In a wheel balancer, two force sensors each need a stiff seat between two steel ribs, 3 mm thick, that stand 110 mm apart. The sensor is a ring between ground plates 30 mm across, with an M10 stud through its middle; a conical washer, 23 mm across, and a nut sit on the far side of the seat and clamp the stack with 11 kN. When a heavy wheel is dropped on the spindle, the stud pulls or pushes at the middle of the span with up to 4.8 kN more. The ring reads properly only on a flat, bare face. Behind one of the seats there are 50 mm to the chassis floor. Both sensors use the same part, which makes 1,200 a year.

A flat 62 x 6 mm strip would be the simplest seat, but the thin ribs hardly keep its ends from turning. 4.8 kN at the middle of 110 mm then gives 132 Nm, and in the strip that is 355 MPa, far above the yield of S235. With both edges folded down to a depth of 38 mm, the same sheet sees about 35 MPa along the span. Across it, the web bends between the legs like a plate held at its edges, and under the ring, where a spot face leaves 5.5 mm, 4.8 kN gives about 157 MPa, still below the 235 MPa at which S235 yields. The hole for the stud about doubles that at its rim, so a small spot there may yield in the hardest drop, but the web around it holds. The seat also bends much less under the sensor. The legs stay within the 50 mm behind it.

So the seat is a channel of 6 mm S235, laser cut, folded and cut to 110 mm, to be welded at both ends to the ribs.

Folded sheet isn't flat enough for the ring. A spot face 32 mm across and 0.5 mm deep gives the 30 mm plate a true bed. It is masked on both sides against the powder coat, which would creep under 11 kN. The stud passes through a 12 mm hole without touching.

The model, in FreeCAD:

```python
"""Channel."""

import FreeCAD as App
import Part
from FreeCAD import Vector

RIB_GAP = 110
CHANNEL_W = 62
CHANNEL_LEG = 38
CHANNEL_T = 6
CHANNEL_HOLE = 12
SPOT_D = 32
SPOT_DEPTH = 0.5


def rounded_block(width, height, radius):
    """Block standing on the leg ends, its two long top edges rounded."""
    block = Part.makeBox(width, RIB_GAP, height, Vector(-width / 2, -RIB_GAP / 2, -CHANNEL_LEG))
    top = height - CHANNEL_LEG
    edges = [
        e
        for e in block.Edges
        if all(abs(v.Z - top) < 1e-6 for v in e.Vertexes)
        and abs(e.Vertexes[0].X - e.Vertexes[1].X) < 1e-6
    ]
    return block.makeFillet(radius, edges)


def make_channel():
    inside = rounded_block(CHANNEL_W - 2 * CHANNEL_T, CHANNEL_LEG - CHANNEL_T, CHANNEL_T)
    channel = rounded_block(CHANNEL_W, CHANNEL_LEG, 2 * CHANNEL_T).cut(inside)
    hole = Part.makeCylinder(CHANNEL_HOLE / 2, CHANNEL_LEG, Vector(0, 0, -CHANNEL_LEG))
    spot = Part.makeCylinder(SPOT_D / 2, SPOT_DEPTH, Vector(0, 0, -SPOT_DEPTH))
    return channel.cut(spot).cut(hole)


result = make_channel()
Part.show(result)
```
